- Job: fixes the end of a thin arm tube into one leaf of a drone's folding joint.
- Datum: the joint face, where the two leaves meet; distances run away from it along the tube.
- Leaf: a 53.1 mm bore through 16 mm of metal, with a recess 59 mm across and 3 mm deep in the joint face. Nothing may stand out of that face.
- Tube: 50 mm outside, 48 mm inside. A rubber ring of 47.8 mm sits in its mouth, entered from the joint face.
- Two 8 mm tie rods cross the tube's axis at 91 and 119 mm.
- A collar with a 53.2 mm bore surrounds those crossings, from 77 to 133 mm.
- Load: 4 kN along the tube, pull or push, at full thrust.
- 1,280 a year; outdoors.

Glued straight into the leaf, the tube would have 16 mm of bond to take both pull and bending. A sleeve 133 mm long gives it 130 mm, and 4 kN then puts about 0.2 MPa on the glue.

The sleeve is 53 mm outside and 50.2 mm inside, which leaves a 1.4 mm wall between tube and collar. It ends flush with the collar, so both tie rods pass through all three layers, in 8.2 mm holes.

A head 58 mm across and 3 mm thick lies flush in the leaf's recess. When the tube pulls, the head bears on metal at about 10 MPa, so between sleeve and leaf that direction doesn't hang on glue. Inside the head a lip narrows to 48 mm: the tube stops against it, and the rubber ring passes from lip to tube without a step.

It is a round part, so I turn it from thick 6061-T6 tube to save swarf, and drill the cross holes in a jig.

CAD program (build123d, mm):

```python
"""Joint socket."""

from functools import cache
from build123d import *

BOND = 0.2  # play across a bonded tube seat
TUBE_D = 50
TUBE_WALL = 1
SLEEVE_D = 53
JOINT_SOCKET_L, JOINT_HEAD_D, JOINT_HEAD_T, JOINT_LIP_D = 133, 58, 3, TUBE_D - 2 * TUBE_WALL
COLLAR_X = 105
TIE_X = 14
TIE_D = 8
TIE_SEAT = TIE_D + BOND
X = Vector(1, 0, 0)
UPRIGHT = (Align.CENTER, Align.CENTER, Align.MIN)


def drill(points, way, d, depth):
    with Locations(*[Plane(Vector(p), z_dir=way) for p in points]):
        Cylinder(d / 2, depth, align=UPRIGHT, mode=Mode.SUBTRACT)


def half_section(points):
    """The (radius, height) outline of a turned piece."""
    with BuildSketch(Plane.XZ) as section:
        with BuildLine():
            Polyline(*points, close=True)
        make_face()
    return section.sketch


TIE_PLACES = [COLLAR_X - TIE_X, COLLAR_X + TIE_X]


def joint_socket_outline():
    bore, out = (TUBE_D + BOND) / 2, SLEEVE_D / 2
    return [(JOINT_LIP_D / 2, 0), (JOINT_HEAD_D / 2, 0), (JOINT_HEAD_D / 2, JOINT_HEAD_T), (out, JOINT_HEAD_T), (out, JOINT_SOCKET_L - 0.3), (out - 0.3, JOINT_SOCKET_L),
            (bore + 0.3, JOINT_SOCKET_L), (bore, JOINT_SOCKET_L - 0.3), (bore, JOINT_HEAD_T), (JOINT_LIP_D / 2, JOINT_HEAD_T)]


@cache
def make_joint_socket():
    with BuildPart() as socket:
        revolve(half_section(joint_socket_outline()), Axis.Z)
        drill([(SLEEVE_D / 2, 0, z) for z in TIE_PLACES], -X, TIE_SEAT, SLEEVE_D)
    return socket.part


result = make_joint_socket()
```
